- Carries the fine mesh (0.5 thick, 150 micron openings) through which all the water of a pool cleaner rises, 12 m³/h.
- Datum: its seat in the deck, z = 0 upward, centre of the machine.
- Seat recess: 399 x 177, R31. The ledge starts at 384 x 164, and a tie 14 wide crosses under the middle.
- The hood's rim closes down at z 2.5. Hood ribs at the same height reach in to y ±76.5 and x ±186.
- Foam floats in the hood lie over the frame from z 8.8 up, from y 35 to 75 on each side.
- As the mesh clogs, suction from above grows to about 3.5 kPa.
- The owner lifts it out by hand and rinses it under a tap.
- Chlorinated water up to 35 °C.
- Quantity: 20,000 a year.

The mesh must be held all round without a gap, so I mould the frame straight onto it. PP takes chlorine, and 30% glass fibre in it stiffens the ribs.

A flange 398 x 176 and 2.5 thick fills the recess and is held down by the hood. The window is 352 x 136, so the water passes at about 0.07 m/s. The mesh runs 7 mm under the frame on every side.

The mesh lies at the underside, with five cross ribs and one long rib above it. The flow presses it against them, and the dirty side stays flat for rinsing. A rim 8 high stiffens the window; at 357 x 141 it stays inside the hood's ribs.

At 3.5 kPa each cross rib carries 28 N over 136 mm. With loose ends and no help from the long rib that is about 31 MPa, as much as plain PP stands. The rim holds the ends and lowers it, but a fully clogged mesh would be the limit. That leaves no margin, and plain PP is weaker still at 35 °C. With loose ends a rib of it would also rise about 14 mm in the middle, and the floats lie only 1.8 above the ribs.

So the frame is of PP with 30% glass fibre, which also shrinks less. It stands about 70 MPa, and about 60 at 35 °C, nearly twice the stress. The ribs then rise about 3 mm in the middle and 2 at the floats, which they just touch. Glass fibres don't bind across a weld line, so the gates lie where the cross ribs meet the long one: each cross rib fills outward and has no weld line in its middle. The material takes chlorine as plain PP does, but flexes less in the owner's hands. The frame weighs about 86 g, 17 more than in plain PP.

The part in FreeCAD (millimetres):

```python
"""Filter frame, of PP with 30% glass fibre, gated where its ribs cross."""

import FreeCAD as App
import Part
from FreeCAD import Vector
from math import radians, tan

WALL = 2.5
FILTER_L, FILTER_W, FILTER_R, FILTER_H = 398, 176, 31, 8
WINDOW_L, WINDOW_W, WINDOW_R, MESH_LAP, MESH_T = 352, 136, 14, 7, 0.5


def outline(length, width, radius=0.0, z=0.0):
    """A centred rectangle at height z, with rounded corners if it has a radius."""
    x, y = length / 2 - radius, width / 2 - radius
    corners = [Vector(x, y, z), Vector(-x, y, z), Vector(-x, -y, z), Vector(x, -y, z)]
    if not radius:
        return Part.makePolygon(corners + corners[:1])
    arcs = [
        Part.makeCircle(radius, corner, Vector(0, 0, 1), 90 * i, 90 * (i + 1))
        for i, corner in enumerate(corners)
    ]
    edges = []
    for i, arc in enumerate(arcs):
        following = arcs[(i + 1) % 4]
        edges += [arc, Part.makeLine(arc.Vertexes[-1].Point, following.Vertexes[0].Point)]
    return Part.Wire(edges)


def block(length, width, base, top, draft=1.0, radius=0.0):
    """A block that has its size at base and narrows toward top."""
    lean = abs(top - base) * tan(radians(draft))
    wires = []
    for z, less in ((base, 0), (top, lean)):
        wires.append(outline(length - 2 * less, width - 2 * less, radius - less if radius else 0, z))
    return Part.makeLoft(wires, True, True)


def mesh(length, width, radius):  # woven polyester with openings of 150 microns, drawn as a plain sheet
    return Part.Face(outline(length, width, radius)).extrude(Vector(0, 0, MESH_T))


def make_filter_mesh():
    return mesh(WINDOW_L + 2 * MESH_LAP, WINDOW_W + 2 * MESH_LAP, WINDOW_R + MESH_LAP)


def make_filter_frame():
    frame = block(FILTER_L, FILTER_W, 0, WALL, 2, FILTER_R)
    frame = frame.fuse(block(WINDOW_L + 2 * WALL, WINDOW_W + 2 * WALL, 1, FILTER_H, 2, WINDOW_R + WALL))
    frame = frame.cut(block(WINDOW_L, WINDOW_W, 0, FILTER_H, -2, WINDOW_R))
    rib = block(WALL, WINDOW_W + 2, 0, FILTER_H - 1, 2)
    ribs = [rib.translated(Vector(i * WINDOW_L / 6, 0, 0)) for i in range(-2, 3)]
    ribs.append(block(WINDOW_L + 2, WALL, 0, FILTER_H - 1, 2))
    frame = frame.multiFuse(ribs).removeSplitter()
    return frame.cut(make_filter_mesh()).removeSplitter()


result = make_filter_frame()
Part.show(result)
```
